A spindle in a robot's motor pod runs in two angular-contact bearings that must act as one rigid pair, yet be free to slide along the pod's bore.

- Pod: an aluminium bore of 52 mm, packed with grease. Between its upper floor and the seal below there are 29.5 mm. That floor is a ledge round a 50 mm opening, in which the gearhead's face lies 0.5 mm higher.
- Bearings: two 7005, 25 × 47 × 12, back to back, entering from below.
- On top of their inner rings sits a nut, 38 mm across and 4 high, which turns with the spindle.
- The pair needs 1 mm of travel each way, and takes 26 Nm of tilting moment that changes direction with the pod's sway.
- The outer rings, and whatever holds them, must not creep round in the bore.
- 200 a year.

If each outer ring slid in the bore by itself, each could tilt by its own play and the pair would lose its span. One steel sleeve round both prevents that. It is turned from thick C45 tube, with outside, groove and seat cut in one chucking so that they run true.

The seat is 46.992 mm, 0.008 under the bearings, for a light press over their full 24 mm. Above it a lip with a 42 mm bore stops the rings and leaves 2 mm round the nut.

Outside, the sleeve is 51.97 mm, so it has 0.03 mm of play and slides in the grease. Its length of 27.5 mm leaves the 1 mm at each end.

A groove at half the bearings' height, 49.6 mm across its floor, holds a 1.5 mm O-ring. The 1.2 mm gap squeezes it by a fifth, and its grip stops the creep. The wall under the groove is still 1.3 mm.

The model, in build123d:

```python
"""Bearing sleeve. Both outer rings are pressed into it, so that they carry the pod's moment as one piece and still float along the pod's bore."""

from build123d import *

LEAD_IN = 0.5
RING_GRIP = 0.008  # a bearing's outer ring is this much larger than the bore that it is pressed into
POD_MOTOR_Z = -232
POD_PILOT_L = 3
POD_BORE_D = 52
POD_BORE_TOP = POD_MOTOR_Z - POD_PILOT_L - 0.5
POD_FLOAT, POD_BORE_PLAY, POD_LIP_D = 1, 0.03, 42  # the bearings' sleeve slides in that bore
POD_GROOVE_W = 2.1
POD_GROOVE_DEPTH = 1.2
COUPLING_TOP = POD_MOTOR_Z - POD_PILOT_L - POD_FLOAT
NUT_T = 4
BEARINGS = {"608": (8, 22, 7), "6204": (20, 47, 14), "6205": (25, 52, 15), "6902": (15, 28, 7), "7005": (25, 47, 12), "7908": (40, 62, 12)}


def section(points):
    """Half section of a turned shape from (r, z); a third number is the radius of the arc that ends there."""
    with BuildSketch(Plane.XZ) as half:
        with BuildLine():
            for a, b in zip(points, [*points[1:], points[0]]):
                if len(b) > 2:
                    RadiusArc(a[:2], b[:2], b[2])
                else:
                    Line(a[:2], b[:2])
        make_face()
    return half.sketch


PAIR_TOP, PAIR_L = -NUT_T, 2 * BEARINGS["7005"][2]
PAIR_BOTTOM = PAIR_TOP - PAIR_L
BEARING_SLEEVE_L, BEARING_SLEEVE_R = POD_BORE_TOP - POD_FLOAT - COUPLING_TOP - PAIR_BOTTOM, (POD_BORE_D - POD_BORE_PLAY) / 2
PAIR_SEAT_R, POD_GROOVE_R, POD_GROOVE_Z = (BEARINGS["7005"][1] - RING_GRIP) / 2, POD_BORE_D / 2 - POD_GROOVE_DEPTH, [(PAIR_L + side * POD_GROOVE_W) / 2 for side in (-1, 1)]
BEARING_SLEEVE_OUTSIDE = [(BEARING_SLEEVE_R - LEAD_IN, 0), (BEARING_SLEEVE_R, LEAD_IN), (BEARING_SLEEVE_R, POD_GROOVE_Z[0]), *[(POD_GROOVE_R, z) for z in POD_GROOVE_Z], (BEARING_SLEEVE_R, POD_GROOVE_Z[1]),
                          (BEARING_SLEEVE_R, BEARING_SLEEVE_L - LEAD_IN), (BEARING_SLEEVE_R - LEAD_IN, BEARING_SLEEVE_L)]
BEARING_SLEEVE_INSIDE = [(POD_LIP_D / 2, BEARING_SLEEVE_L), (POD_LIP_D / 2, PAIR_L), (PAIR_SEAT_R, PAIR_L), (PAIR_SEAT_R, LEAD_IN), (PAIR_SEAT_R + LEAD_IN, 0)]

with BuildPart() as sleeve:
    revolve(section(BEARING_SLEEVE_OUTSIDE + BEARING_SLEEVE_INSIDE), Axis.Z)

result = sleeve.part
```
